In an electrolyser test station, oxygen and hot water part in an upright vessel. This is its top closure, which also carries most of the vessel's instruments and safety fittings.

- Vessel: pipe 168 mm outside and 160 inside, its end bevelled at 45° down to a 0.5 mm root. The joint is permanent.
- On the axis: a G3/4 port for a level probe with a 16 mm rod.
- Five G1/4 ports for studs 12 mm long, on a radius of 55 mm, every 72° from the direction of the water inlet: relief and vent, gas outlet, bursting disc, nitrogen, pressure transmitter.
- A baffle plate, 40 mm wide, hangs from the underside, 20 mm from the axis toward the inlet.
- Pressure 40 bar; the relief valve opens at 44. At 40 bar the lift is 4 x 20 100 mm² = 80 kN.
- Wet oxygen and pure water at up to 95 °C. Clean for oxygen.
- Every vessel is proof-tested.
- 40 a year.

Six ports have to go into one vessel end. A dished end would be lighter, but would need a welded boss for each. A flat disc takes them all as tapped holes, so the head is turned from 316L bar, then drilled, tapped and passivated.

- **Thickness, 25 mm over the pipe's bore:** 20 above the pipe's end and 5 in the solid spigot. A plain disc of 20 mm sees 1.24 x 4 x (80 / 20)² = 79 MPa; at 15 mm it would be 141. Beside a port the stress can double to about 158 MPa, over the 115 I allow for 316L. At 44 bar, where the relief valve opens, it is 175, half as much again as allowed. A proof test can't clear that, since it takes no stress off the metal. A spigot of 3 mm would still leave 132. With 25 mm in all it is 2 x 1.24 x 4.4 x (80 / 25)² = 112 MPa. The head grows inward, so that the ports and the tubes on them keep their height.
- **Ports:** on the 55 mm radius, 35 mm of metal remains between the middle thread and each small one. The G1/4 threads are 14 mm deep for the 12 mm studs, and the holes narrow to 10.1 mm behind them.
- **Spigot:** 159.4 mm across and 5 long. It centres the head in the pipe with 0.3 mm of play a side, and backs the root of the weld.

CAD program (FreeCAD, mm):

```python
"""Large top head."""

from math import cos, radians, sin

import FreeCAD as App
import Part
from FreeCAD import Vector

Z = Vector(0, 0, 1)
ORIGIN = Vector(0, 0, 0)


def polar(radius, angle):
    return Vector(radius * cos(radians(angle)), radius * sin(radians(angle)), 0)


G14, G34, G112 = 13.16, 26.44, 47.8  # ISO 228 G1/4, G3/4 and G1 1/2
STUD = {G14: 12, G34: 16, G112: 20}  # length of the male threads
TAP_DRILL, PORT_CORE_DEPTH = {G14: 11.8, G34: 24.65, G112: 45}, 16.5
GAS = 10
LARGE, MEDIUM, SMALL = (168, 4), (114.3, 3), (88.9, 3)  # shell pipes
HEAD_T = 20
SPIGOT = 5  # solid, so that the head is 25 thick over the pipe's bore
HEAD_CHAMFER, SPIGOT_PLAY = 2, 0.6
HEADS = {  # pipe, thread in the middle, radius and angles of the G1/4 ports round it; at 45 they leave 68 for a spanner on a G3/4 fitting
    "Large top head": (LARGE, G34, 55, (0, 72, 144, 216, 288)),
    "Large bottom head": (LARGE, G34, 55, (0, 180)),
    "Medium top head": (MEDIUM, G34, 45, (0, 180, 270)),
    "Medium bottom head": (MEDIUM, G34, 45, (90, 270)),
    "Medium drain head": (MEDIUM, G14, 0, ()),
    "Heater head": (MEDIUM, G112, 0, ()),
    "Small top head": (SMALL, None, 24, (30, 150, 270)),
    "Oxygen pot head": (SMALL, None, 28, (45, 135, 225, 315)),
    "Small bottom head": (SMALL, G14, 0, ()),
}
PASSAGE = GAS + 0.1


def drill(shape, points, way, d, depth):
    for point in points:
        shape = shape.cut(Part.makeCylinder(d / 2, depth, point, way))
    return shape


def tap_ports(shape, points, way, thread, bore=0, depth=0):
    """ISO 228 ports, entered along way, and the passage behind them."""
    shape = drill(shape, points, way, thread, STUD[thread] + 2)
    if bore:
        shape = drill(shape, points, way, bore, depth)
    return shape


name = "Large top head"

(d, wall), middle, radius, angles = HEADS[name]
disc = Part.makeCylinder(d / 2, HEAD_T)
top = [e for e in disc.Edges if e.CenterOfMass.z > HEAD_T - 0.01]
disc = disc.makeChamfer(HEAD_CHAMFER, top)
spigot = Part.makeCylinder((d - 2 * wall - SPIGOT_PLAY) / 2, SPIGOT, ORIGIN, -Z)
disc = disc.fuse(spigot).removeSplitter()
if middle:
    disc = drill(disc, [Z * HEAD_T], -Z, middle, HEAD_T + SPIGOT)
if angles:
    ports = [polar(radius, angle) + Z * HEAD_T for angle in angles]
    disc = tap_ports(disc, ports, -Z, G14, PASSAGE, HEAD_T + SPIGOT)
    disc = drill(disc, ports, -Z, TAP_DRILL[G14], PORT_CORE_DEPTH)

result = disc
Part.show(result)
```
